Each leg of a garden chair ends in an open box, cut level 12 mm above the floor while the leg leans 25.5°, and this part closes it and stands on the floor under up to 525 N. Measured square to the leg from the middle of the cut, the box is 51.8 × 46.7 mm outside and 45.2 × 40.1 mm inside, narrowing to 44.4 × 39.2 mm at 35 mm up, and the wider wall that faces down, under the chair, has a window 10 mm wide from 20.4 to 26.9 mm up. It must stay on when the chair is dragged over paving, let out rain that gets into the leg, and go in by a push; 400,000 are needed a year.

The load should pass from leg to floor without resting on the fit. The leg end therefore stands on a shoulder all round, and the sole below flares to about 55 × 58 mm.

A hollow spigot fills the leg's opening for 35 mm. It is 0.045 mm oversize on each face, so that it goes in by hand pressure and doesn't rattle. PP mouldings of this size commonly vary by some ±0.2 mm, which is more than that, so the mould must first make the spigot slightly small, and then be opened until it fits moulded legs. That corrects the mean size only. Legs and caps still differ from shot to shot, so the tightest and the loosest of both must be tried together before the size is settled. A barb 8 mm wide and 0.8 mm high clicks into the leg's window and holds the cap when the chair is dragged.

PP is tough enough for paving and moulds cheaply in these numbers. The piece is pulled along the leg's direction. The core enters from the sole and leaves an even 2.5 mm spigot wall, and it also reaches through a small window to form the barb's ledge. A 5 mm hole in the spigot's closed top drains the leg.

The model, in CadQuery:

```python
"""Foot. A flared cap with a hollow, barbed spigot; the end of the leg stands on its shoulder.

The functions work in the leg's frame: origin on the pivot at its head, APEX over the floor, z up the leg,
and y away from the side that faces under the chair. The result is then moved along z, so that the middle
of the leg's cut lies at (0, 24, 0); the barb faces -y.
"""

import math
import cadquery as cq

DRAFT = 1
APEX = 577
SPLAY = 25.5
LEG_FOOT = (-660, 52, 0.5, 47.5, 3.5)  # z, width, inner face, outer face, wall; the taper lets the steel that forms the hollow draw out at the foot
LEG_HEAD = (0, 46, 3, 41.5, 4)
CORE_R = 2
FOOT_H, FOOT_FLARE = 12, 1.5
SPIGOT_TOP, SPIGOT_WALL, SPIGOT_TIGHT, MOUTH_FLARE, DRAIN_D = -602, 2.5, 0.045, 0.35, 5
CATCH_Z, CATCH_W, CATCH = -617, 8, 0.8  # a barb on the spigot clicks into a window in the leg, as the steel that forms the leg's hollow draws straight out and allows no groove


def leg_at(z):
    """Width, inner face, outer face and wall of a leg at z."""
    t = (z - LEG_HEAD[0]) / (LEG_FOOT[0] - LEG_HEAD[0])
    return [head + t * (foot - head) for head, foot in zip(LEG_HEAD[1:], LEG_FOOT[1:])]


def level(height):
    """The level plane at that height over the floor, as a leg frame sees it; its origin is in the middle of the leg."""
    y, splay = (LEG_FOOT[2] + LEG_FOOT[3]) / 2, math.radians(SPLAY)
    z = (height - APEX - y * math.sin(splay)) / math.cos(splay)
    return cq.Plane((0, y, z), (1, 0, 0), (0, math.sin(splay), math.cos(splay)))


def rounded_rect(plane, width, height, radius):
    """A rectangle with round corners, centred on the plane's origin."""
    return cq.Sketch().rect(width, height).vertices().fillet(radius).moved(plane.location)


def leg_core(*stations, inset=0):
    """The hollow of a leg, from the foot up through the stations; its mouth has more taper, for the foot's spigot."""
    sections = []
    for z in (LEG_FOOT[0], *stations):
        width, y0, y1, wall = leg_at(z)
        wall += inset - (MOUTH_FLARE if z < SPIGOT_TOP - 10 else 0)
        plane = cq.Plane((0, (y0 + y1) / 2, z), (1, 0, 0), (0, 0, 1))
        sections.append(rounded_rect(plane, width - 2 * wall, y1 - y0 - 2 * wall, max(CORE_R - inset, 1)))
    return cq.Workplane().placeSketch(*sections).loft(ruled=True)


def barb_root():
    """The plane of the ledge of the foot's barb, with its origin on the wall of the leg's hollow."""
    _, y0, _, wall = leg_at(CATCH_Z)
    return cq.Plane((0, y0 + wall - 0.1, CATCH_Z + 0.35), (1, 0, 0), (0, 0, 1))


def under_barb():
    """A window in the foot, through which the core forms the ledge of the barb."""
    depth = 25
    growth = 2 * depth * math.tan(math.radians(DRAFT))
    return (
        cq.Workplane(barb_root())
        .center(0, 6 / 2 - CATCH)
        .rect(CATCH_W, 6)
        .workplane(offset=-depth)
        .rect(CATCH_W + growth, 6 + growth)
        .loft(ruled=True)
    )


def foot_drain():
    depth = 2 * SPIGOT_WALL
    y = barb_root().origin.y + SPIGOT_WALL + DRAIN_D
    return cq.Workplane(
        obj=cq.Solid.makeCone(
            DRAIN_D / 2 + depth * math.tan(math.radians(DRAFT)),
            DRAIN_D / 2,
            depth,
            cq.Vector(0, y, SPIGOT_TOP - depth),
            cq.Vector(0, 0, 1),
        )
    )


width, y0, y1, _ = leg_at(level(FOOT_H).origin.z)
length, end = (y1 - y0) / math.cos(math.radians(SPLAY)), level(FOOT_H).origin.z


def cap(inset, top):
    """The flared block of the foot, from the floor to the top, with its sides moved in by the inset."""
    sections = [
        rounded_rect(
            level(height),
            width + 2 * (flare - inset),
            length + 4 * flare - 2 * inset,
            4.5 - inset,
        )
        for height, flare in ((0, FOOT_FLARE), (top, 0))
    ]
    return cq.Workplane().placeSketch(*sections).loft(ruled=True)


above_shoulder = cq.Workplane(level(FOOT_H - 1)).rect(200, 200).extrude(100)
spigot = leg_core(SPIGOT_TOP, inset=-SPIGOT_TIGHT).intersect(above_shoulder)

barb = (
    cq.Workplane("YZ", origin=barb_root().origin.toTuple())
    .polyline([(1, 0), (1, 5), (0.2, 5), (-CATCH, 1), (-CATCH, 0)])
    .close()
    .extrude(CATCH_W / 2, both=True)
)

foot = (
    spigot.union(cap(0, FOOT_H))
    .cut(cap(3, FOOT_H - 3))
    .union(barb)
    .cut(leg_core(SPIGOT_TOP - SPIGOT_WALL, inset=SPIGOT_WALL))
    .cut(under_barb())
    .cut(foot_drain())
)

result = foot.translate((0, 0, -end))
```
